Between the robot's wrist and its tool flange sits the last drive, and this part holds it. z = 0 is the wrist's front face, z forward along the tool axis.

The wrist offers a 44 mm bore, 2 mm deep, and four tapped M3 on 51 mm at 45°. The motor is 28 mm square and 48 mm long, with a 20 mm pilot and two M3 on 30 mm; its face must lie 18 mm behind the reducer's seat. The reducer has a 42 mm body, 10 mm deep, and a 58 mm flange with six M3 on 51 mm, the first at 0°. A set screw 12 mm behind that seat locks motor to reducer. A 1.5 mm key must reach it from below, after which the way in is shut.

The load is 1.5 kg, 126 mm ahead of the reducer's seat. The part is wiped daily near food. 200 a year.

Motor and reducer must share one axis, so the part is turned from 6061, 60 mm across and 68 mm long, and the 20 mm bore for the pilot and the 42 mm bore for the reducer are cut from the front in one clamping. The 40 mm bore, which centres nothing, is cut from behind.

A 4 mm bulkhead at z = 50 carries the motor and centres its pilot. Behind it a 40 mm bore clears the motor's corners, and the motor's tail ends at z = 2, inside. In front a 42 mm bore takes the reducer. A spigot 1.8 mm long centres the sleeve in the wrist.

The four wrist screws lie in the wall, their heads sunk to z = 25 so that M3 × 30 is long enough. The load gives 1.5 × 9.81 × 0.194 = 2.9 N m at the foot. Over 36 mm between screw pairs that is 40 N a screw.

At z = 56 a 3.3 mm hole leads to the set screw. Its outer 7 mm is tapped M4 under a 9 mm spot face, so a short button screw shuts it.

The model, in OpenSCAD:

```openscad
// Wrist sleeve. Holds J6's motor behind a bulkhead and its reducer in front

$fn = 96;
eps = 0.01;

SLEEVE_LENGTH = 68;
SLEEVE_PCD = 51;
SLEEVE_BULKHEAD = 50;
INPUT_SCREW = 2;

// under the wrist sleeve, to that set screw: the hole, its spot face (across, from the axis), the M4 of its plug
DRIVER_WAY = 3.3;
DRIVER_SEAT = [9, 29.5];
DRIVER_THREAD = 7;

SHORT_11_PCD = 51;
SHORT_11_SCREWS = 6;
SHORT_11_BODY = 42;
SHORT_11_DEPTH = 10;

SERVO_30_PILOT = 20;
SERVO_30_PCD = 30;

DRIVER_WAY_Z = SLEEVE_LENGTH - SHORT_11_DEPTH - INPUT_SCREW;

seat = SHORT_11_BODY / 2;
wall = SLEEVE_BULKHEAD;
end = SLEEVE_LENGTH;

// Holes along z, evenly spaced on a pitch circle.
module circle_of_holes(d, pcd, count, from, to, start = 0) {
    for (k = [0 : count - 1])
        rotate([0, 0, start + 360 * k / count])
            translate([pcd / 2, 0, from])
                cylinder(d = d, h = to - from);
}

// A hole along y, at the height of the driver way.
module driver_hole(d, from, to) {
    translate([0, from, DRIVER_WAY_Z])
        rotate([-90, 0, 0])
            cylinder(d = d, h = to - from);
}

module body() {
    rotate_extrude($fn = 192)
        polygon([
            [20, -1.8], [21.6, -1.8], [21.98, -1.4], [21.98, 0],
            [29.5, 0], [30, 0.5], [30, end - 0.5], [29.5, end],
            [seat + 0.5, end], [seat, end - 0.5], [seat, wall + 4],
            [SERVO_30_PILOT / 2, wall + 4], [SERVO_30_PILOT / 2, wall], [20, wall]
        ]);
}

difference() {
    body();

    circle_of_holes(3.4, SERVO_30_PCD, 2, wall - eps, wall + 4 + eps, 45);
    circle_of_holes(3.4, SLEEVE_PCD, 4, -eps, end + eps, 45);
    circle_of_holes(6, SLEEVE_PCD, 4, 25, end + eps, 45);
    circle_of_holes(3, SHORT_11_PCD, SHORT_11_SCREWS, end - 9, end + eps);

    driver_hole(DRIVER_SEAT[0], -30 - 1, -DRIVER_SEAT[1]);
    driver_hole(4, -DRIVER_SEAT[1] - eps, DRIVER_THREAD - DRIVER_SEAT[1]);
    driver_hole(DRIVER_WAY, -DRIVER_SEAT[1] - eps, 0);
}
```
